The awkward gear of our servo train: something stands where its hub would be. Heights are from its underside, and it turns freely on a fixed 1.5 mm pin.

- A fixed hood surrounds the axis, 6.5 mm across up to 1.9 mm. A 3.4 mm boss continues to 4.6 mm, and the gear rests there. The pin shows only above that.
- Input: a 9-tooth pinion, module 0.4, tip 4.65 mm, 9.2 mm away, with its teeth up to 1.7 mm. Ratio 4 to 1.
- Output: a 27-tooth wheel, module 0.5, tip 14.5 mm, on that same far axis, from 8.2 to 10.8 mm. Ratio 3 to 1. Between the two, that axis carries a 6.25 mm pinion from 2.0 mm up.
- A fixed boss sits at 11.0 mm.

At stall it carries 0.075 N m. It turns at up to 730 rpm on a 4.8 V supply and about 1000 rpm on the highest, 6.6 V, in grease. 100,000 a year.

Since the hood takes the middle, the gear becomes a bell: a wheel at the foot, a hollow body over the hood, and the pinion on top.

The 36-tooth wheel is 1.7 mm thick, because the neighbour's pinion passes over it from 2.0 mm up. The bell is 9.4 mm outside and 7.2 inside, which clears the hood by about 0.35 mm all round. It closes at 7.9 mm, just under the 27-tooth wheel. The 9-tooth pinion goes on to 10.8 mm and leaves 0.2 mm of end float.

A hub reaches down inside the bell to rest on the fixed boss. It lengthens the bore on the pin to 6.2 mm, so the wide, low wheel doesn't wobble. The bore is 1.54 mm.

0.075 N m at the pinion is about 33 N on small teeth, so the material is PA6-GF30. The bell's corners have 0.5 mm radii. Both toothings are moulded in one half to keep them true to each other.

CAD program (CadQuery, mm):

```python
"""Second gear."""

from math import acos, cos, hypot, pi, radians, sin, sqrt, tan
import cadquery as cq

lead_in, small_lead_in = 0.3, 0.15
stages = [
    (0.3, 10, 50, 9.0, 0.5, 3.8, 15.3, 0.09),  # motor to gear 1
    (0.4, 9, 36, 9.2, 0.55, 4.65, 15.3, 0.08),  # gear 1 to gear 2
    (0.5, 9, 27, 9.2, 0.45, 5.8, 14.5, 0.06),  # gear 2 to gear 3
    (0.5, 10, 34, 11.0, 0.25, 6.25, 17.6, 0.05),  # gear 3 to output
]
pressure_angle = 20
tip_clearance = 0.3  # in modules
pin_bore = 1.54
pin_boss_d = 3.4
wheel_gap = 0.3
web_r = 0.5
gear1_z, gear1_face, gear2_face, output_face, gear3_face = 22.7, 1.0, 1.7, 5.9, 2.6
bell_d, bell_bore, bell_wall = 9.4, 7.2, 1.4  # gear 2 is a bell over the hood
hood_boss_z = 28.6
gear1_h = gear1_face + gear2_face + 2 * wheel_gap
gear2_z, gear3_z = gear1_z + gear1_face + wheel_gap, gear1_z + gear1_h
gear3_h = output_face + wheel_gap + gear3_face
gear2_h, bell_h = gear3_z + gear3_h - gear2_z, gear3_z + output_face - gear2_z
bell_depth = bell_h - bell_wall


def post(d, z0, z1, taper=0.0, mouth=0.0):
    """A round boss or bore, d across at z0 and narrowing toward z1; mouth flares it at z0."""
    way, r0 = (1 if z1 > z0 else -1), d / 2
    r1 = r0 - abs(z1 - z0) * tan(radians(taper))
    start = [(r0 + mouth, z0), (r0, z0 + way * mouth)] if mouth else [(r0, z0)]
    return (
        cq.Workplane("YZ")
        .polyline([(0, z0), *start, (r1, z1), (0, z1)])
        .close()
        .revolve(360, (0, 0), (0, 1))
    )


def polar(r, angle):
    return (r * cos(angle), r * sin(angle))


def involute(angle):
    return tan(angle) - angle


def wheel_shift(stage):
    """The profile shift with which a wheel meets its pinion at the stage's centre distance."""
    module, pinion, wheel, distance, shift, *_ = stage
    alpha = radians(pressure_angle)
    working = acos(module * (pinion + wheel) / 2 * cos(alpha) / distance)
    return (involute(working) - involute(alpha)) * (pinion + wheel) / (2 * tan(alpha)) - shift


def pinion_tip(stage):
    return stage[5] / 2


def wheel_tip(stage):
    return stage[6] / 2


def toothing(stage, teeth, shift, tip, mate_tip, z, first_tooth):
    """An involute outline at height z, each root one full round between its flanks; first_tooth is the angle of one tooth."""
    module, _, _, distance, *_, backlash = stage
    alpha, pitch = radians(pressure_angle), 2 * pi / teeth
    base, root = module * teeth / 2 * cos(alpha), distance - mate_tip - tip_clearance * module
    thickness = module * (pi / 2 + 2 * shift * tan(alpha)) - backlash / 2

    def half_angle(r):
        return thickness / (module * teeth) + involute(alpha) - involute(acos(min(1, base / r)))

    root_r = 0
    for _ in range(10):
        root_r = base * (pitch / 2 - half_angle(root + root_r))
    start = hypot(base, sqrt(max((root + root_r) ** 2 - base ** 2, root_r ** 2)) - root_r)
    flank = [(r, half_angle(r)) for r in (start + (tip - start) * (k / 4) ** 1.5 for k in range(5))]
    foot_half = flank[0][1]
    outline = cq.Workplane("XY", origin=(0, 0, z)).moveTo(*polar(start, radians(first_tooth) - foot_half))
    for k in range(teeth):
        a = radians(first_tooth) + k * pitch
        outline = (
            outline
            .spline([polar(r, a - half) for r, half in flank[1:]], includeCurrent=True)
            .threePointArc(polar(tip, a), polar(tip, a + flank[-1][1]))
            .spline([polar(r, a + half) for r, half in flank[-2::-1]], includeCurrent=True)
            .threePointArc(polar(root, a + pitch / 2), polar(start, a + pitch - foot_half))
        )
    return outline.close()


def pinion_teeth(stage, z, toward):
    """A stage's pinion, with a tooth toward its wheel."""
    _, teeth, _, _, shift, *_ = stage
    return toothing(stage, teeth, shift, pinion_tip(stage), wheel_tip(stage), z, toward)


def wheel_teeth(stage, z, toward):
    """A stage's wheel, with a gap toward its pinion."""
    _, _, teeth, *_ = stage
    return toothing(stage, teeth, wheel_shift(stage), wheel_tip(stage), pinion_tip(stage), z, toward + 180 / teeth)


def pin_hole(z0, z1):
    """A gear's running bore, led in from both ends."""
    middle = (z0 + z1) / 2
    return post(pin_bore, z0, middle, mouth=small_lead_in).union(post(pin_bore, z1, middle, mouth=small_lead_in))


def is_ring(edge, heights):
    """Whether an edge is a full circle at one of the heights."""
    return edge.IsClosed() and any(abs(edge.Center().z - z) < 0.01 for z in heights)


hub_z = hood_boss_z - gear2_z
gear = (
    wheel_teeth(stages[1], 0, 0)
    .extrude(gear2_face)
    .union(post(bell_d, gear2_face, bell_h, taper=1))
    .cut(post(bell_bore, 0, bell_depth, taper=1, mouth=lead_in))
    .union(post(pin_boss_d, bell_depth, hub_z, taper=2))
    .edges()
    .filter(lambda e: is_ring(e, (gear2_face, bell_depth, bell_h)))
    .fillet(web_r)
    .union(pinion_teeth(stages[2], bell_h, 0).extrude(gear2_h - bell_h))
    .cut(pin_hole(hub_z, gear2_h))
)

result = gear
```
